This link joins a robot's shoulder to its elbow, 860 mm above. Datum: shoulder axis; x forward, y along the axis, z toward the elbow, mm.

- Shoulder reducer: output face y 135, 210 across, nine M16 and a 10 mm dowel on 160.
- Elbow: two bearings 35 x 65 x 35, inner faces y ±66, between ears at ±110.
- Two rods, 40 thick, centred at y −35 and 12, move inside. Their lower eyes sweep a radius of 167 about the shoulder; their crank comes in from the −y side. Their upper eyes hang on the elbow's lever, which swings into the arm's back within y ±78.
- A bearing plate then covers the crank: seat y −118, M12 at x −52 and 58, z 200, 254, 308; 12 mm dowels at (−52, 227), (58, 281).
- Seven leads pass through, kept off the rods. The rods need access from behind.
- End stops, each a block 40 wide with a pad 32 x 8 on both sides. The turret's, 148 under the shoulder axis at y 138, meets two lugs on the arm just past −60 and 125 degrees. The arm carries the elbow's, 97 under the elbow axis at y −126, for −75 to 90 degrees.

Peak loads: 8.5 kN m at the shoulder, 49 kN in a rod. Twenty a year.

The rods and leads have to run inside, so the arm is a cored shell. Sand-cast ductile iron gives it 9 mm walls and solid bosses in one piece, at a pattern cost that 20 a year can bear.

The shell bulges to about 300 mm deep and 230 wide to hold the rods. An 8 mm partition at y 46 to 54 gives the leads their own duct, and also helps to close a shell that is open for the crank and at the back. The rear opening, z 190 to 480, takes a screwed cover and gives access to the leads alone: a 9 mm web under the cover shuts off the rods. They are reached higher up, where the back stays open from z 620, 168 mm wide, for the elbow's lever.

At the shoulder, a recess of 210 x 4 mm centres the arm on the reducer, with M16 threads 28 deep. At the elbow, the head ends at y ±104, 6 mm inside the ears. Its two bearing seats have shoulders at ±66 and hold the bearings by a press fit.

On the −y side, a pad with two solid columns takes the bearing plate's screws and dowels.

The part in CadQuery (millimetres):

```python
"""Lower arm."""

import math
import cadquery as cq


def circle_of(across, count, start=0, centre=(0, 0)):
    turns = [math.radians(start + 360 * k / count) for k in range(count)]
    return [(centre[0] + across / 2 * math.cos(t), centre[1] + across / 2 * math.sin(t)) for t in turns]


def ray(radius, angle):
    return radius * math.cos(math.radians(angle)), radius * math.sin(math.radians(angle))


def grid(us, vs):
    return [(u, v) for u in us for v in vs]


def both(value, centre=0):
    return centre - value, centre + value


LOWER_ARM = 860
PITCH = {6: 1, 8: 1.25, 16: 2}
PRESS = 0.02
GAUGE = (4, 6)  # each joint has a pair of these reamed holes, which the mastering gauge spans when it stands at zero
CARRIER_2, OUT_BOLTS_2 = 210, (160, 9)
CARRIER_DOWEL = (10, 24)
OUTPUT_2 = 135
SPIGOT = 4
STOP_2_RADIUS, STOP_2_Y, STOP_2_SPAN = 148, 138, (-60, 125)
STOP_3_RADIUS, STOP_3_Y = 97, -126
STOP_PAD, STOP_WIDE = (32, 8), 40
ARM_ROWS = [(0, -150, 104, 113, 106), (90, -186, 112, 115, 102), (300, -200, 104, 115, 94), (500, -196, 102, 112, 92), (680, -160, 100, 106, 92),
            (780, -110, 88, 102, 94), (LOWER_ARM, -72, 72, 99, 95)]
ARM_WALL, ARM_FOOT_R, ARM_HEAD_R, ARM_HEAD_Y, ARM_HUB_D = 9, 108, 75, 104, 256
ARM_ROOM_TOP, ARM_BACK_TOP, ARM_SLOT, ARM_OPEN, ARM_BRIDGE, ARM_HUB_Y = 800, 620, 61, 84, 54, 88
CRANK_SWEEP, CRANK_STEP, CRANK_FRONT, HUB_TIE = 174, -54, 82, (-30, 20)
BRIDGE_RELIEF = (12, 120, 50)  # in the head's bridge, for the first rod's lug when the elbow is folded onto its stop: deep, high, wide
ARM_LIPS, LIP_R = [((-170, 48), -72), ((86.5, -54), -110)], 5
PARTITION, PARTITION_Z, ARM_TIE, TIE_WINDOW = (46, 54), (110, 650), (-20, 215), 56
ARM_PANEL, ARM_PANEL_HIGH = [(70, 165, 6), (70, 700, 12), (-30, 700, 12), (-30, 255, 12)], 2
SIDE_PLATE_Y = -118
SIDE_PAD = ((-75, 80), (178, 330), -96)
SIDE_SCREWS, SIDE_DOWELS = grid((-52, 58), (200, 254, 308)), [(-52, 227), (58, 281)]
COVER_X = -150
COVER_Z = (190, 480)
COVER_SCREWS = grid(both(76), (COVER_Z[0] + 22, COVER_Z[1] - 22))
HEAD_PLUG = cq.Location((0, 25, LOWER_ARM), (0, 1, 0), 70) * cq.Location((0, 0, ARM_HEAD_R + 2))
ARM_MOUNTS = [(45, 380), (45, 690), (-110, 560)]  # M8 for fittings, and to hold it for machining
PIVOT_Y = 66
TAPER_SEAT = 65 - 2 * PRESS  # P7
CRANK_R = 120
LEVER_BOSS = 33


def spots(way, level, points=((0, 0),)):
    """Places on the face that looks along way, such as "-Y", with their z out of it; points are the other two coordinates."""
    k = "XYZ".index(way[1])
    normal = tuple((1 if way[0] == "+" else -1) * (i == k) for i in range(3))
    return [cq.Plane((*p[:k], level, *p[k:]), (0, 1, 0) if k == 0 else (1, 0, 0), normal).location for p in points]


def spot(way, level, point=(0, 0)):
    return spots(way, level, [point])[0]


def within(frame, places):
    return [frame * at for at in places]


def side(y):
    """The sketch plane (x, z) at y; it extrudes toward -y."""
    return cq.Workplane("XZ", origin=(0, y, 0))


def placed(body, places):
    return cq.Workplane().newObject([body.val().moved(at) for at in places])


def boss(places, d, height):
    return placed(cq.Workplane().circle(d / 2).extrude(height), places)


def block(xs, ys, zs):
    centre = (sum(xs) / 2, sum(ys) / 2, sum(zs) / 2)
    return cq.Workplane().box(abs(xs[1] - xs[0]), abs(ys[1] - ys[0]), abs(zs[1] - zs[0])).translate(centre)


def drill(places, d, depth):
    return placed(cq.Workplane().circle(d / 2).extrude(-depth), places)


def tap(places, d, depth):
    """A blind thread, with its core hole two pitches deeper."""
    pitch = PITCH[d]
    core = round(d - pitch - 0.01, 1)
    return placed(turned([(0, 0), (d, 0), (d, -depth), (core, -depth), (core, -depth - 2 * pitch), (0, -depth - 2 * pitch - 0.3 * core)]), places)


def dowel_hole(places, d, depth):
    """Blind and reamed; it ends in its drill's point."""
    pilot = d - 0.2
    return placed(turned([(0, 0), (d, 0), (d, -depth - 0.5), (pilot, -depth - 0.5), (0, -depth - 0.5 - 0.3 * pilot)]), places)


def seat(places, d, depth, lead=0.8):
    """A bore with a lead-in."""
    return placed(turned([(0, 0), (d + 2 * lead, 0), (d, -lead), (d, -depth), (0, -depth)]), places)


def half_section(points):
    """Points (diameter, z), or (diameter, z, chamfer), as a closed outline of (radius, z)."""
    plain, out = [cq.Vector(p[0] / 2, p[1], 0) for p in points], []
    for k, p in enumerate(points):
        near = (plain[k - 1], plain[(k + 1) % len(plain)])
        out += [plain[k] + (q - plain[k]).normalized() * p[2] for q in near] if len(p) > 2 else [plain[k]]
    return [(v.x, v.y) for v in out]


def turned(points):
    return cq.Workplane("XZ").polyline(half_section(points)).close().revolve(360, (0, 0, 0), (0, 1, 0))


def gently(rows, count):
    """Rows at even steps on curves through the given ones, which never overshoot them."""
    steps = [b[0] - a[0] for a, b in zip(rows, rows[1:])]
    rates = [[(v - u) / h for u, v in zip(a, b)] for a, b, h in zip(rows, rows[1:], steps)]
    slopes = [rates[0], *([2 * p * q / (p + q) if p * q > 0 else 0 for p, q in zip(a, b)] for a, b in zip(rates, rates[1:])), rates[-1]]
    out = []
    for i in range(count):
        s, k = i * sum(steps) / (count - 1), 0
        while k < len(steps) - 1 and s > steps[k]:
            s, k = s - steps[k], k + 1
        t, h = s / steps[k], steps[k]
        out.append([(1 + 2 * t) * (1 - t) ** 2 * a + t * (1 - t) ** 2 * h * p + t * t * (3 - 2 * t) * b + t * t * (t - 1) * h * q
                    for a, b, p, q in zip(rows[k], rows[k + 1], slopes[k], slopes[k + 1])])
    return out


def outline(corners):
    """A sketch through corners (u, v) or (u, v, radius)."""
    sketch = cq.Sketch().polygon([c[:2] for c in (*corners, corners[0])])
    for c in corners:
        if len(c) > 2:
            sketch = sketch.reset().vertices(cq.selectors.NearestToPointSelector((c[0], c[1], 0))).fillet(c[2])
    return sketch.reset()


def stop_lugs(ys):
    """On the link that turns, about its axis."""
    face, tip = STOP_WIDE / 2 + STOP_PAD[1], STOP_2_RADIUS + STOP_PAD[0] / 2
    lugs = []
    for s, end in zip((-1, 1), STOP_2_SPAN):
        corners = [(s * face, -tip), (s * (face + 24), 8 - tip, 6), (s * (face + 40), 80 - tip), (s * face, 70 - tip)]
        lugs.append(outline(corners[::s]).moved(cq.Location((0, 0, 0), (0, 0, 1), end + s)))
    return side(ys[1]).placeSketch(*lugs).extrude(ys[1] - ys[0])


def arm_section(back, front, half, narrow, radius=24):
    """Front and back lean away from the parting in the middle; a crease runs along each side."""
    right = [(front - 3, half, radius), (0.3 * back, half), (back + 3, narrow, radius)]
    return [(front, 0), *right, (back, 0), *((c[0], -c[1], *c[2:]) for c in right[::-1])]


def arm_skin(wall=0):
    rows = [(z, back + wall, front - wall, half - wall, narrow - wall, 24 - wall) for z, back, front, half, narrow in ARM_ROWS]
    sections = [outline(arm_section(*r[1:])).faces().val().outerWire().moved(cq.Location((0, 0, r[0]))) for r in gently(rows, 11)]
    return cq.Workplane(obj=cq.Solid.makeLoft(sections))


def arm_outside():
    foot = turned([(0, -116), (2 * ARM_FOOT_R - 6, -116), (2 * ARM_FOOT_R, 0), (2 * ARM_FOOT_R - 5, 90), (0, 90)])
    hub = turned([(0, 90), (ARM_HUB_D, 90), (ARM_HUB_D - 4, OUTPUT_2 + SPIGOT, 3), (0, OUTPUT_2 + SPIGOT)])
    head = turned([(0, -ARM_HEAD_Y), (2 * ARM_HEAD_R - 4, -ARM_HEAD_Y), (2 * ARM_HEAD_R + 2, 0), (2 * ARM_HEAD_R - 4, ARM_HEAD_Y), (0, ARM_HEAD_Y)])
    panel = arm_skin(-ARM_PANEL_HIGH).intersect(side(OUTPUT_2).placeSketch(outline(ARM_PANEL)).extrude(OUTPUT_2 - ARM_HUB_Y))
    return (
        arm_skin()
        .union(placed(foot, spots("+Y", 0)))
        .union(placed(hub, spots("+Y", 0)))
        .union(placed(head, spots("+Y", 0, [(0, LOWER_ARM)])))
        .union(panel)
        .union(stop_lugs((ARM_HUB_Y + 8, STOP_2_Y + 18)))
        .cut(drill(spots("+Y", STOP_2_Y + 18), ARM_HUB_D + 4, STOP_2_Y + 18 - OUTPUT_2 - SPIGOT))
        .union(block(both(STOP_WIDE / 2), (STOP_3_Y - 18, -ARM_HUB_Y), both(19, LOWER_ARM - STOP_3_RADIUS)))
        .union(block(SIDE_PAD[0], (SIDE_PLATE_Y, SIDE_PAD[2]), SIDE_PAD[1]))
        .union(boss([HEAD_PLUG * cq.Location((0, 0, -6))], 18, 6))
        .cut(drill(spots("+Y", CRANK_STEP), 2 * CRANK_SWEEP, 100))
        .cut(drill(spots("+Y", OUTPUT_2 + SPIGOT), 124, 26))
        .cut(block((-300, COVER_X), both(150), COVER_Z))
    )


def arm_room():
    room = (
        arm_skin(ARM_WALL)
        .cut(block(both(300), both(150), (ARM_ROOM_TOP, LOWER_ARM + 10)))
        .cut(block(both(300), both(150), (-10, 20)))
    )
    for s in (-1, 1):  # the sides thicken toward the head
        room = room.cut(block(both(300), (s * ARM_OPEN, s * 150), (ARM_ROOM_TOP - 70, ARM_ROOM_TOP)))
    room = room.cut(block(both(300), (86, 150), (-10, ARM_HUB_D / 2 + 6)))
    room = room.union(boss(spots("-Y", 85), 2 * (ARM_FOOT_R - 14), 185))

    # where the crank and the rods swing
    swing = side(ARM_HUB_Y).circle(CRANK_SWEEP - 4).extrude(180)
    room = room.union(swing.cut(block((CRANK_FRONT, CRANK_FRONT + 200), both(150), both(200))))

    # beyond the lips' noses
    nose = cq.Workplane().box(6 * LIP_R, 5 * LIP_R, 180, centered=(False, True, False)).cut(cq.Workplane().circle(LIP_R).extrude(180))
    lips = [cq.Location((*at, 0), (0, 0, 1), toward) for at, toward in ARM_LIPS]
    room = room.union(placed(nose, within(spot("-Y", ARM_HUB_Y), lips)))

    room = room.union(block((-200, ARM_BRIDGE), both(ARM_SLOT), (ARM_BACK_TOP + 1, LOWER_ARM + 100)))
    deep, high, wide = BRIDGE_RELIEF
    relief = [(ARM_BRIDGE, ARM_ROOM_TOP), (ARM_BRIDGE + deep, ARM_ROOM_TOP + high), (ARM_BRIDGE, ARM_ROOM_TOP + high)]
    room = room.union(side(wide - ARM_SLOT).polyline(relief).close().extrude(wide))
    back = block((-ARM_HEAD_R - 126, -ARM_HEAD_R - 1), both(ARM_OPEN), both(150, ARM_BACK_TOP + 150))
    room = room.union(back.edges("|X").fillet(14))

    # where the lever's second boss swings
    lever = side(ARM_OPEN).moveTo(-100, LOWER_ARM - 35).rect(130, 70).extrude(30)
    room = room.union(lever.cut(drill(spots("+Y", ARM_OPEN, [(0, LOWER_ARM)]), 2 * (CRANK_R - LEVER_BOSS - 4), 30)))

    room = room.cut(block((-300, COVER_X + ARM_WALL), (-150, PARTITION[1]), (COVER_Z[0] - ARM_WALL, COVER_Z[1] + ARM_WALL)))
    partition = (
        block(both(300), PARTITION, PARTITION_Z)
        .cut(drill(spots("+Y", PARTITION[1], [ARM_TIE]), TIE_WINDOW, PARTITION[1] - PARTITION[0]))
        .cut(drill(spots("+Y", PARTITION[1], ARM_MOUNTS), 20, PARTITION[1] - PARTITION[0]))
    )
    room = room.cut(partition)
    for x, _ in SIDE_DOWELS:  # the pad is solid only under its two rows of screws
        room = room.cut(block(both(15, x), (-150, SIDE_PAD[2]), SIDE_PAD[1]))
    lug = cq.Workplane().box(44, 16, 30, centered=(True, True, False))
    return room.cut(placed(lug, spots("+X", COVER_X - 10, [(y * 1.17, z) for y, z in COVER_SCREWS])))


arm = (
    arm_outside()
    .cut(arm_room())
    .cut(seat(spots("+Y", OUTPUT_2 + SPIGOT), CARRIER_2, SPIGOT))
    .cut(tap(within(spot("+Y", OUTPUT_2), spots("+Z", 0, circle_of(*OUT_BOLTS_2))), 16, 28))
)
for way, y in (("+Y", ARM_HEAD_Y), ("-Y", -ARM_HEAD_Y)):
    arm = arm.cut(seat(spots(way, y, [(0, LOWER_ARM)]), TAPER_SEAT, ARM_HEAD_Y - PIVOT_Y))
    arm = arm.cut(drill(spots(way, y, [(0, LOWER_ARM)]), 57, ARM_HEAD_Y - ARM_SLOT))
out_dowel = ray(OUT_BOLTS_2[0] / 2, 180 / OUT_BOLTS_2[1])
arm = (
    arm.cut(tap(spots("-X", COVER_X, COVER_SCREWS), 6, 14))
    .cut(tap(spots("-Y", ARM_HUB_Y, [HUB_TIE]), 8, 10))
    .cut(tap([HEAD_PLUG], 6, 10))
    .cut(drill(spots("+Y", OUTPUT_2, ARM_MOUNTS), 8, 2 * OUTPUT_2))
    .cut(drill(spots("+Y", OUTPUT_2, [ARM_TIE]), 8, OUTPUT_2 - ARM_HUB_Y))
    .cut(drill(spots("-Y", SIDE_PLATE_Y, SIDE_SCREWS), 12, SIDE_PAD[2] - SIDE_PLATE_Y))
    .cut(dowel_hole(spots("-Y", SIDE_PLATE_Y, SIDE_DOWELS), 12, 15))
    .cut(dowel_hole(within(spot("+Y", OUTPUT_2), spots("+Z", 0, [out_dowel])), CARRIER_DOWEL[0], CARRIER_DOWEL[1] / 2))
    .cut(drill(spots("+X", STOP_WIDE / 2, [(STOP_3_Y, LOWER_ARM - STOP_3_RADIUS)]), 8, STOP_WIDE))
    .cut(dowel_hole(spots("+X", ARM_HUB_D / 2, [(OUTPUT_2 - 8, 0)]) + spots("+X", ARM_HEAD_R, [(ARM_HEAD_Y - 20, LOWER_ARM)]), *GAUGE))
)

result = arm
```
